The robot's arm fetches its own tools from the deck, guided only by cameras. Each holder keeps one deck tool and, as an alternative place, the key tool.

- Deck tool: a plug 39 mm in diameter and 49 long, coned to 33 at its tip, under a wider shoulder that rests on the holder.
- Key tool: stands key down. Its shank is 22 mm in diameter, with a 2 mm chamfer at its end. Below the shank's end hangs a key 34 long and 8 wide, with a pointed tip. A 12 mm rod leaves the shank sideways, its axis 26 above that end. The tool must not turn, or the gripper misses its head.
- Deck: 3 mm sheet, with four 5.5 mm holes at ±32 by ±34 mm. M5 x 12 screws come from below. Under the deck is a pressurised room that must stay tight.

Allow for the arm arriving 5 mm off. Two a year.

Both tools drop in from above, so one block with two seats serves them: 96 x 100 x 72 mm of 6061-T6, milled on both sides.

The deck tool's seat is 40 mm wide and 50 deep, 1 mm deeper than the plug, so the shoulder lands first. Its mouth opens to 50 mm in a cone of 30° from the axis. With the plug's own 33 mm tip, it catches a tool 8.5 mm off.

The key tool's seat is 22.5 mm wide and 36 deep, with a mouth of 30.5. With the shank's end, 18 mm wide inside its chamfer, it catches a tool 6.2 mm off. Below it, a 12 mm hole runs the remaining 36 mm down, which clears the 34 mm key. With the tool 5 mm off, the key's point still falls inside this hole, and its slopes lead it in. A slot 16 wide and 17 deep leads from the seat to the block's side. The rod lies in it and stops the tool turning, with 1 mm free underneath.

Four M5 threads in the underside are blind, 12 mm deep, so no screw opens a way out through the block. Air could still pass a screw's head and its 5.5 mm hole, and leave between block and deck, so the screws and the block's underside are set in anaerobic sealant.

The model, in CadQuery:

```python
"""Tool holder. It has a seat for a deck tool's plug, and one for the key tool, which stands key down with its strut in a slot."""

from math import radians, tan
import cadquery as cq

HOLDER = (96, 100, 72)
TOOL_SEAT_X = 20
TOOL_SEAT = 40
TOOL_PLUG_LENGTH = 49
KEY_SEAT_X = -31
KEY_SEAT = 22.5
KEY_SEAT_DEPTH = 36
STRUT_SLOT = 16
FUNNEL = 30  # the slope, from the axis, of the cones that guide a tool home
TOOL_LENGTH = 140
TOOL_STRUT = 114
STRUT_D = 12
PITCH = 0.8  # M5


def seat(d, depth, funnel):
    """The cutter of a seat: a bore below z = 0 with a cone at its mouth, so wide at the face."""
    return (
        cq.Workplane("XZ")
        .polyline([
            (0, 0),
            (d / 2 + funnel, 0),
            (d / 2, -funnel / tan(radians(FUNNEL))),
            (d / 2, -depth),
            (0, -depth),
        ])
        .close()
        .revolve(360, (0, 0), (0, 1))
    )


def tapped(m, depth):
    """The cutter of a blind tapped hole, up from z = 0; it stands at its major diameter and ends in the drill's point."""
    core = m - PITCH
    end = depth + 2 * PITCH
    return (
        cq.Workplane("XZ")
        .polyline([
            (0, 0),
            (m / 2, 0),
            (m / 2, depth),
            (core / 2, depth),
            (core / 2, end),
            (0, end + 0.3 * core),
        ])
        .close()
        .revolve(360, (0, 0), (0, 1))
    )


length, width, height = HOLDER
block = (
    cq.Workplane("XY")
    .box(length, width, height, centered=(True, True, False))
    .edges("|Z")
    .fillet(6)
)

for x, d, depth, funnel in (
    (TOOL_SEAT_X, TOOL_SEAT, TOOL_PLUG_LENGTH + 1, 5),
    (KEY_SEAT_X, KEY_SEAT, KEY_SEAT_DEPTH, 4),
):
    block = block.cut(seat(d, depth, funnel).translate((x, 0, height)))

# slot for the key tool's strut, open to the side
slot_z = height - KEY_SEAT_DEPTH + TOOL_LENGTH - TOOL_STRUT - STRUT_D / 2 - 1
block = block.cut(
    cq.Workplane("XY", origin=(KEY_SEAT_X - length, 0, slot_z))
    .box(length, STRUT_SLOT, height - slot_z, centered=(False, True, False))
)

# for the key
block = block.cut(
    cq.Workplane("XY", origin=(KEY_SEAT_X, 0, 0))
    .circle(12 / 2)
    .extrude(height - KEY_SEAT_DEPTH)
)

# holder screws, from below
screw = tapped(5, 12)
for x in (-32, 32):
    for y in (-34, 34):
        block = block.cut(screw.translate((x, y, 0)))

result = block
```
